One tray design is to do two jobs in a glue-spraying machine.

- Job 1: stand under a round glue tank, 230 mm in diameter, keep it in place and catch drips. This tray is welded to the cabinet's floor. The tank is lifted out for filling and can rise 70 mm at most.
- Job 2: lie loose at the bottom of a suction trap and collect glue drops. The trap is 296 x 274 mm inside.
- In the trap, the tray comes out for cleaning through a window 246 mm wide, whose lower edge is 40 mm above the trap's floor.
- Both places have a flat steel floor.
- Load: a full tank, about 20 kg, on the flat bottom.
- Water-based glue lies in it for days, and it is washed with water.
- Needed: 400 a year, two per machine.

The tank sets the least width and the trap window the greatest. At 240 mm square outside, the tray passes the 246 window with 3 mm a side. It is 237 inside, which leaves the 230 tank 3.5 mm all round. That is enough to drop the tank in and too little for it to wander.

The rim is 25 mm high. The tank clears it well within its 70 mm of lift, and the tray holds 237 x 237 x 23.5 mm, about 1.3 litres when empty.

I cut the blank from 1.5 mm DC01 by laser and fold up four sides. 400 a year would not repay a drawing die. The flanges stop short of each other at the corners so that the brake can fold them; those gaps are welded shut. Powder coat after welding covers the seams and keeps wet glue off the steel. The tank's tray is welded into the cabinet bare and coated with it; the trap's tray is coated on its own.

The model, in build123d:

```python
"""Drip tray. One locates the tank, and one lies in the trap. The welds that shut its corners are left off. Drawn upside down: its underside lies on z = 0 and its rim at z = -25"""

from build123d import *

SKIN = 1.5
DRIP_TRAY = 240
DRIP_TRAY_H = 25


def about(size, middle=0):
    return middle - size / 2, middle + size / 2


def outline(points, mode=Mode.ADD):
    """A polygon of the open sketch, whichever way round its corners run."""
    turn = sum(a[0] * b[1] - a[1] * b[0] for a, b in zip(points, points[1:] + points[:1]))
    Polygon(*(points if turn > 0 else points[::-1]), align=None, mode=mode)


def fold(plane, path, reach, t=SKIN):
    """A folded sheet. One face follows path, the metal lies to its left, and it runs over reach along the plane's normal."""
    points = [Vector(*p) for p in path]
    ways = [(b - a).normalized() for a, b in zip(points, points[1:])]
    lefts = [Vector(-w.Y, w.X) for w in ways]
    others = [p + (a + b) * t / (1 + a.dot(b)) for p, a, b in zip(points, lefts[:1] + lefts, lefts + lefts[-1:])]
    with BuildSketch(plane.offset(min(reach))) as section:
        outline([(p.X, p.Y) for p in points + others[::-1]])
        for point, other, a, b in zip(points[1:], others[1:], ways, ways[1:]):
            outer, inner = (point, other) if a.cross(b).Z > 0 else (other, point)
            fillet(section.vertices().sort_by_distance(inner)[0], t)
            fillet(section.vertices().sort_by_distance(outer)[0], 2 * t)
    extrude(section.sketch, abs(reach[1] - reach[0]), dir=plane.z_dir)


def pan(x, y, depth):
    """A sheet with its outer face on z = 0 and four flanges folded down."""
    for plane, (a, b), reach in ((Plane.XZ, x, (-y[0] - 2 * SKIN, -y[1] + 2 * SKIN)), (Plane.YZ, y, (x[0] + 2 * SKIN, x[1] - 2 * SKIN))):
        fold(plane, [(b, -depth), (b, 0), (a, 0), (a, -depth)], reach)


with BuildPart() as tray:
    pan(about(DRIP_TRAY), about(DRIP_TRAY), DRIP_TRAY_H)

result = tray.part
```
